A pallet roller conveyor stands on low trestles, each a cross beam on two of these legs. The leg fills the height between a 130 mm square foot plate, whose top is 9.5 mm above the floor, and the underside of a 60 mm wide beam at 155 mm; the foot's four M12 anchors are on a 95 mm square about the leg's axis and must be tightened with the leg in place. A 1,500 kg pallet can stand right over one trestle, which puts 7.4 kN on each leg, and 240 are needed a year.

With 7.4 kN on a leg only 145 mm tall, strength and buckling hardly matter; fit and welding decide the section. A 60 x 60 x 4 mm box tube in S235 is as wide as the beam above, so its sides line up with the beam's. The beam's corners are rounded to 10 mm, though, so under them the square cut leaves a groove that opens from 2 mm at the tube's inner face to 10 mm at its outer one. This groove is filled with weld, and the other two sides get fillets on the beam's flat. The tube is stressed to 7,400 / 855 = 9 MPa. Even if only the 40 mm of each of those two sides that meets the flat bore the load, it would be 7,400 / (2 x 40 x 4) = 23 MPa.

On the foot, the tube's faces are 30 mm from the axis and the anchors 47.5 mm, both ways, so a spanner reaches every anchor.

The leg is a plain saw cut at 145.5 mm with no holes. Both ends must be square, because they set the conveyor's height. At 240 a year a stop on the saw is all the tooling needed. The pieces are tumbled to take off the burrs, then welded and powder-coated with the trestle.

CAD program (FreeCAD, mm):

```python
"""Trestle leg. It stands along z, with the origin in its middle, 82.3 mm above the floor."""

import FreeCAD as App
import Part
from FreeCAD import Vector

PLATE = 9.53
FRAME_Z = (255, 365)
CROSS_TUBE = (60, 100, 5)
TRESTLE_LEG = (60, 60, 4)
CROSS_TUBE_Z = FRAME_Z[0] - CROSS_TUBE[1] / 2


def rounded_bar(width, height, radius, length):
    bar = Part.makeBox(width, height, length, Vector(-width / 2, -height / 2, -length / 2))
    corners = [e for e in bar.Edges if e.BoundBox.ZLength > length / 2]
    return bar.makeFillet(radius, corners)


def box_section(width, height, wall, length):
    outer = rounded_bar(width, height, 2 * wall, length)
    inner = rounded_bar(width - 2 * wall, height - 2 * wall, wall, length)
    return outer.cut(inner)


section = TRESTLE_LEG
length = CROSS_TUBE_Z - CROSS_TUBE[1] / 2 - PLATE

result = box_section(*section, length)
Part.show(result)
```
